The rod carries the push and pull of a pool lift's actuator from the ball nut to the arm. Datum: the front face of the lock nut on the ball nut's nose.

1. Ball nut nose: M26 × 1.5, reaching 13 mm into the rod. The rod is turned on it to set the eye's angle.
2. Rod end: M26 × 1.5 stud, 29 mm long, with its shoulder 490 mm from the datum.
3. Outside: slides through a 30.2 mm plastic guide and a lip seal for a 30 mm rod, over 406 mm.
4. Inside: a 23.4 mm guide on the screw's tip runs from 23 to 438 mm.
5. Load 6.8 kN each way, 9.6 kN if the arm jams.
6. Pool water and wet hands outside, grease inside.
7. 4,000 a year.

Guide and seal set the outside, and the screw's tip guide sets the inside. A tube of 29.9 by 24 mm suits both, with 0.3 mm a side round the tip guide.

Pool water rules out plain or plated steel under a wiping lip, since a scratch would rust and cut the seal. The tube is stainless 316, sawn to 490 mm, ground outside for the seal and blackened.

Both ends are threaded M26 × 1.5 inside, 16 mm deep at the nut and 32 mm at the rod end. Each thread ends in a 4 mm run-out. The threads leave the least metal: π/4 × (29.9² − 26²) = 171 mm², so 9.6 kN gives 56 MPa. A bore wider than 24.4 mm would cut into the threads' height.

The outer edges have a 0.3 mm chamfer.

The part in CadQuery (millimetres):

```python
"""Rod."""

import cadquery as cq

OUT = 30
ROD_D = 29.9
ROD_BORE = 24
ROD_TIP_Z = 592
NOSE_D = 26
NOSE_L = 20
STUD_L = 29
LOCK_H = 6
LOCK_GAP = 1
NUT_THREAD = NOSE_L - LOCK_H + 2
END_THREAD = STUD_L + 3
RUN_OUT = 4
MINOR = 1.6
CLOSED_Z = 17
NUT_L = 48
NUT_Z = CLOSED_Z + OUT
ROD_Z = NUT_Z + NUT_L + LOCK_GAP + LOCK_H
ROD_L = ROD_TIP_Z - ROD_Z


def bore(body, d, start, length):
    return body.cut(cq.Workplane("XY", origin=(0, 0, start)).circle(d / 2).extrude(length))


rod = cq.Workplane("XY").circle(ROD_D / 2).circle(ROD_BORE / 2).extrude(ROD_L)
for end, way, length in ((0, 1, NUT_THREAD), (ROD_L, -1, END_THREAD)):
    rod = bore(rod, NOSE_D, end, way * length)
    rod = bore(rod, NOSE_D - MINOR, end, way * (length + RUN_OUT))
rod = rod.edges("%CIRCLE").edges(cq.selectors.RadiusNthSelector(-1)).chamfer(0.3)

result = rod
```
